- Fixed centre of a drone's outrunner motor: it holds the stator and both bearings. Heights are from the mounting plate's top, z = 0.
- Plate: four 3.4 mm holes on a 25 mm circle, at 45° to the arm; air openings 6 mm wide at 16.5 mm radius, at 0°, 90°, 180° and 270°.
- Bearings: 4 × 13 × 5 mm, lower one at z = 0 to 5, upper one at z = 12.5 to 17.5. Their outer rings are pushed towards each other.
- Stator: 17 mm bore, z = 7.5 to 17.5; its coils reach down to z = 5.5.
- Three 3 mm phase leads, side by side, leave at 0°.
- The magnet ring, 46 mm outside, turns above z = 5. Beyond 12 mm radius, stay below that height.
- Loads: 22 N upward thrust, 0.7 N m peak torque.
- Outdoor dust; cooling air must pass.
- 800 a year.

Both bearings and the stator must share one axis, so this is a turned part, in 6061-T6. The stator seat and upper bearing seat are cut in one chucking.

An 11 mm bore between the two 13 mm seats leaves a shoulder for each bearing. Thrust pulls the lower bearing up against its shoulder, so no retaining ring is needed there. The neck inside the stator is 16.96 mm across, which leaves room for adhesive and a wall of about 2 mm round the upper bearing. A 20 mm step sets the stator at 7.5 mm.

The flange is 44 mm across and 4.5 mm thick, 0.5 mm below the turning ring. Its four M3 threads carry the torque: 0.7 N m / 12.5 mm / 4 = 14 N each. Three kidney windows line up with the plate's air openings. At the fourth, a 12 mm wide notch, open to the rim, lets the leads out. Windows, notch and threads are milled afterwards.

The part in FreeCAD (millimetres):

```python
"""Motor base."""

import math
import FreeCAD as App
import Part
from FreeCAD import Vector

M3 = 3
LEAD_IN = 0.3
BOND = 0.04
MOTOR_PCD = 25
BASE_D = 44
BASE_T = 4.5
BASE_CHAMFER = 1
BEARING_D = 13
BEARING_W = 5
BEARING_SHOULDER_D = 11
BEARING_SEAT_D = BEARING_D + 0.01
STATOR_BORE = 17
STATOR_L = 10
STATOR_Z = 7.5
STATOR_SEAT_D = 20
STATOR_TOP = STATOR_Z + STATOR_L
VENT_R = 16.5
VENT_W = 6
BASE_VENT_ARC = 36
BASE_VENT_ANGLES = (90, 180, 270)
LEAD_NOTCH_W = 12
LEAD_NOTCH_FROM = 12.5


def polar(r, angle):
    return Vector(r * math.cos(math.radians(angle)), r * math.sin(math.radians(angle)), 0)


DIAGONALS = (45, 135, 225, 315)
MOTOR_SCREWS = [polar(MOTOR_PCD / 2, a) for a in DIAGONALS]


def turned(*points):
    """A half section (radius, height), revolved about z."""
    corners = [Vector(r, 0, z) for r, z in points]
    section = Part.Face(Part.makePolygon(corners + corners[:1]))
    return section.revolve(Vector(0, 0, 0), Vector(0, 0, 1), 360)


def vents(arc, angles):
    """Kidney windows for the cooling air."""
    inner, outer = VENT_R - VENT_W / 2, VENT_R + VENT_W / 2
    cut = []
    for angle in angles:
        start, end = angle - arc / 2, angle + arc / 2
        start_tip = polar(VENT_R, start) + polar(VENT_W / 2, start - 90)
        end_tip = polar(VENT_R, end) + polar(VENT_W / 2, end + 90)
        path = [
            Part.Arc(polar(outer, start), polar(outer, angle), polar(outer, end)),
            Part.Arc(polar(outer, end), end_tip, polar(inner, end)),
            Part.Arc(polar(inner, end), polar(inner, angle), polar(inner, start)),
            Part.Arc(polar(inner, start), start_tip, polar(outer, start)),
        ]
        face = Part.Face(Part.Wire([curve.toShape() for curve in path]))
        cut.append(face.extrude(Vector(0, 0, BASE_T)))
    return cut


def lead_notch():
    """The way out for the phase leads, open to the rim of the base."""
    cut = Part.makeBox(BASE_D / 3, LEAD_NOTCH_W, BASE_T, Vector(LEAD_NOTCH_FROM, -LEAD_NOTCH_W / 2, 0))
    upright = [edge for edge in cut.Edges if abs(edge.Length - BASE_T) < 1e-6]
    return cut.makeFillet(3, upright)


seat, shoulder, neck, e = BEARING_SEAT_D / 2, BEARING_SHOULDER_D / 2, (STATOR_BORE - BOND) / 2, LEAD_IN
base = turned((seat + e, 0), (BASE_D / 2 - BASE_CHAMFER, 0), (BASE_D / 2, BASE_CHAMFER), (BASE_D / 2, BASE_T), (STATOR_SEAT_D / 2, BASE_T),
              (STATOR_SEAT_D / 2, STATOR_Z), (neck, STATOR_Z), (neck, STATOR_TOP - e), (neck - e, STATOR_TOP), (seat + e, STATOR_TOP),
              (seat, STATOR_TOP - e), (seat, STATOR_TOP - BEARING_W), (shoulder, STATOR_TOP - BEARING_W), (shoulder, BEARING_W),
              (seat, BEARING_W), (seat, e))
for vent in vents(BASE_VENT_ARC, BASE_VENT_ANGLES):
    base = base.cut(vent)
base = base.cut(lead_notch())
for screw in MOTOR_SCREWS:
    base = base.cut(Part.makeCylinder(M3 / 2, BASE_T, screw))

result = base
Part.show(result)
```
